A drawer in a country-style bedside chest is opened by a hanging handle. This is the piece that hangs and that fingers lift and pull.

It turns on a level steel pin, 1.5 mm thick, whose axis is 13.5 mm in front of the drawer's face. The pin crosses a slot in a fixed round nose. The slot's floor lies 3.5 mm behind the pin's axis; the slot is 3.5 mm wide there and 3.7 mm at the pin. The nose is 8 mm across at the pin and widens to 10 mm at 7 mm from the face.

The piece must fall back by itself, hang clear of the wood and stay within 20 mm of the face. It must swing up at least 80 degrees to line up with the hand. The drawer's front ends 57 mm below the pin. A hard tug is 100 N. Touched daily; 15,000 a year.

Zinc die casting gives a leaf with five lobes in one shot, and 15,000 a year justify the die. The piece parts along one flat plane through the leaf. The pin's hole lies in that plane, so it is drilled afterwards. Copper plating gives the country look.

The eye is 3 mm wide, with at least 0.25 mm of play on each side in the slot. At 5.6 mm across it clears the slot's floor by 0.7 mm. A 1.7 mm hole turns freely on the pin, so the handle drops under its own weight.

The neck, 3 x 3.5 mm, is the thinnest section: 100 N gives 9.5 MPa, low for zinc. A 5 mm collar sits 8 mm below the pin, just outside the nose. From there a stem thickens into the leaf, which is about 12 mm wide to give fingers a hold. The tip ends 46 mm below the pin, 11 mm above the front's lower edge.

The model, in FreeCAD:

```python
"""Pendant."""

import FreeCAD as App
import Part
from FreeCAD import Vector
from math import cos, radians, sin

EYE_BORE = 1.7
EYE_D = 5.6
EYE_W = 3
NECK_T = 3.5
COLLAR_AT, COLLAR_D = 8, 5
STEM_D, RIB_AT, RIB_D = 4, 42, 5  # the round stem runs on as the leaf's middle rib
LOBES = ((24, (0,), 18, 3.8), (21, (-20, 20), 11, 2.2), (25, (-15, 15), 13, 2.2))  # drop of the root, angles, length, tip radius
LOBE_ROOT, FLATTEN = 1.2, 0.75  # radius; each lobe's thickness over its width


def pendant_casting():
    """Hangs along -y from its pivot: eye, neck, collar, and a stem that spreads into a leaf of five lobes."""
    lobes = []
    for drop, angles, length, tip in LOBES:
        for angle in angles:
            root = Vector(0, LOBE_ROOT, 0)
            shoulder = Vector(length, tip, 0)
            middle = Vector(length + tip * cos(radians(45)), tip * sin(radians(45)), 0)
            end = Vector(length + tip, 0, 0)
            profile = Part.Wire(
                [
                    Part.LineSegment(Vector(0, 0, 0), root).toShape(),
                    Part.LineSegment(root, shoulder).toShape(),
                    Part.Arc(shoulder, middle, end).toShape(),
                    Part.LineSegment(end, Vector(0, 0, 0)).toShape(),
                ]
            )
            lobe = Part.Face(profile).revolve(Vector(0, 0, 0), Vector(1, 0, 0), 360)
            lobe.Placement = App.Placement(
                Vector(0, -drop, 0), App.Rotation(Vector(0, 0, 1), angle - 90)
            )
            lobes.append(lobe)
    leaf = lobes[0]
    for lobe in lobes[1:]:
        leaf = leaf.fuse(lobe)
    flatten = App.Matrix()
    flatten.scale(1, 1, FLATTEN)
    leaf = leaf.transformGeometry(flatten)

    stem = Part.makeCone(
        STEM_D / 2,
        RIB_D / 2,
        RIB_AT - COLLAR_AT,
        Vector(0, -COLLAR_AT, 0),
        Vector(0, -1, 0),
    )
    collar = Part.makeSphere(COLLAR_D / 2, Vector(0, -COLLAR_AT, 0))
    eye = Part.makeCylinder(EYE_D / 2, EYE_W, Vector(-EYE_W / 2, 0, 0), Vector(1, 0, 0))
    neck = Part.makeBox(
        EYE_W, COLLAR_AT, NECK_T, Vector(-EYE_W / 2, -COLLAR_AT, -NECK_T / 2)
    )
    return leaf.fuse(stem).fuse(collar).fuse(eye.fuse(neck).removeSplitter())


bore = Part.makeCylinder(EYE_BORE / 2, 2 * EYE_W, Vector(-EYE_W, 0, 0), Vector(1, 0, 0))

result = pendant_casting().cut(bore)
Part.show(result)
```
